The owner of a welding robot changes its backup battery through a small opening at the back of the base. Wanted: the lid, which also carries the battery, so that both come out together.
- Opening: 64 × 56, corners rounded to 14; four M4 threads at ±36 and ±30 from its centre; a gasket lies between.
- Battery: 75 g, 52 high, 38 wide and 33 deep, on the inside. A sheet clamp 1.2 thick holds it with two M4 × 6 screws at ±24 on the horizontal centre line, on 0.8 washers.
- Nothing of these two screws may stand out on the outside.
- Spatter and dust outside; the lid has to be earthed through its screws.
- 3,000 a year.

The clamp's screws settle the thickness. Of their 6 mm, clamp and a single washer take 2, which leaves 4: in a 4 mm plate the screws then end flush with the outside, but only at nominal size. An M4 × 6 may be 0.24 too long, and its end then stands out. So each head sits on two 0.8 washers: the screws end 0.8 below the outside, the longest still 0.56, and the 3.2 of thread that is left holds a 75 g battery with ease. The plate is also stiff enough to press the gasket evenly between four screws.

The plate is 84 by 72 with corners of 6. That overlaps the opening by 10 at the sides and 8 above and below, enough for the gasket and the 4.5 screw holes.

Laser-cut S235 stands spatter, where a plastic lid would pit. The two M4 threads are drilled and tapped in a jig after cutting. Powder coat protects the plate, and toothed washers under the four outer screws bite through it to make the earth contact.

CAD program (CadQuery, mm):

```python
"""Battery hatch."""

import cadquery as cq


def corners(u, v):
    return [(u, v), (-u, v), (-u, -v), (u, -v)]


CLEAR = {3: 3.4, 4: 4.5, 5: 5.5, 6: 6.6, 8: 9, 10: 11, 16: 18}
CLAMP_SCREWS = [(-24, 0), (24, 0)]  # of the battery's clamp
PANEL_T = 4
HATCH_SIZE = (84, 72, 6)
HATCH_SCREWS = corners(36, 30)


def plate(size, thick, *holes):
    """A flat piece; holes: pairs of spots and a diameter."""
    width, height, radius = size
    part = (
        cq.Workplane("XY")
        .rect(width, height)
        .extrude(thick)
        .edges("|Z")
        .fillet(radius)
    )
    for spots, d in holes:
        part = part.cut(cq.Workplane("XY").pushPoints(spots).circle(d / 2).extrude(thick))
    return part


HATCH_TAPS = [(CLAMP_SCREWS, 4)]  # two 0.8 washers under each head keep the screws' ends below the outside

result = plate(HATCH_SIZE, PANEL_T, (HATCH_SCREWS, CLEAR[4]), *HATCH_TAPS)
```
